A robot's forearm is a thin tube, and its elbow end needs a solid fitting that joins it to the elbow casting. Heights are from the face of the casting's socket.
- Socket: bore 66, 18.3 deep, with ten radial M4 screws 7 below the face. A notch in its mouth takes a 3 mm pin, 4.5 below the face, that sets the angle.
- Forearm tube: 75 outside, 70 bore, starting 2 above the face. Four radial M3 screws pass through its wall 12 above the face.
- Power and bus leads run through the middle; keep at least 45 mm open.
- The joint holds up to 200 N m before its clutch slips, and all of that arrives here as bending.
- It may not work loose under reversing load.
- 150 a year.

Bending of 200 N m on a joint only 66 mm across is the hard part. Screws alone would creep under reversing load, so I leave both ends long enough to be bonded as well. With 18 mm in the socket, 200 N m gives 200,000 / (π × 33² × 18) = 3.2 MPa of shear in the adhesive, and less in the tube, where the overlap is also 18.

I turn it from heavy 6061 tube, then tap it. The lower spigot is 65.96 across with a 54 bore. Its 6 mm wall gives the ten M4 screws over eight turns of thread, and has a reamed hole for the pin.

A collar 2 mm thick and 75 across sits between casting and tube, flush with the tube's outside. Above it the sleeve is 69.8 across, which leaves 0.1 all round for adhesive. Four M3 threads there hold the tube while it cures. A cone joins the two bores, so the leads meet no step.

The model, in CadQuery:

```python
"""Elbow sleeve."""

import cadquery as cq

FOREARM_TUBE_D = 75
FOREARM_WALL = 2.5
SLEEVE_COLLAR = 2
SLEEVE_SCREW = 10
M = 4
SPIGOT_R = 33
SPIGOT = 18
SPIGOT_BORE_R = 27
BAND = 14
SEAM_SCREWS = 10
SEAM_PIN = 3
SEAM_PIN_Z = 4.5
SLEEVE_R = FOREARM_TUBE_D / 2 - FOREARM_WALL


def radial(size, count, z, start):
    """Cutters for holes through the wall, evenly spaced from a start angle."""
    hole = cq.Workplane("YZ", origin=(0, 0, z)).circle(size / 2).extrude(FOREARM_TUBE_D / 2)
    cutters = cq.Workplane()
    for k in range(count):
        cutters.add(hole.rotate((0, 0, 0), (0, 0, 1), start + 360 * k / count))
    return cutters.combine()


spigot_outer_r = SPIGOT_R - 0.02
sleeve_outer_r = SLEEVE_R - 0.1

sleeve = (
    cq.Workplane("XZ")
    .polyline([
        (SPIGOT_BORE_R, -SPIGOT + 0.5),
        (SPIGOT_BORE_R + 0.5, -SPIGOT),
        (spigot_outer_r - 0.8, -SPIGOT),
        (spigot_outer_r, -SPIGOT + 0.8),
        (spigot_outer_r, 0),
        (FOREARM_TUBE_D / 2, 0),
        (FOREARM_TUBE_D / 2, SLEEVE_COLLAR),
        (sleeve_outer_r, SLEEVE_COLLAR),
        (sleeve_outer_r, 20 - 1),
        (sleeve_outer_r - 1, 20),
        (30 + 0.5, 20),
        (30, 20 - 0.5),
        (30, 5),
        (SPIGOT_BORE_R, 2),
    ])
    .close()
    .revolve(360, (0, 0, 0), (0, 1, 0))
)

result = (
    sleeve
    .cut(radial(M, SEAM_SCREWS, -BAND / 2, 180 / SEAM_SCREWS))
    .cut(radial(SEAM_PIN, 1, -SEAM_PIN_Z, 0))
    .cut(radial(3, 4, SLEEVE_COLLAR + SLEEVE_SCREW, 45))
)
```
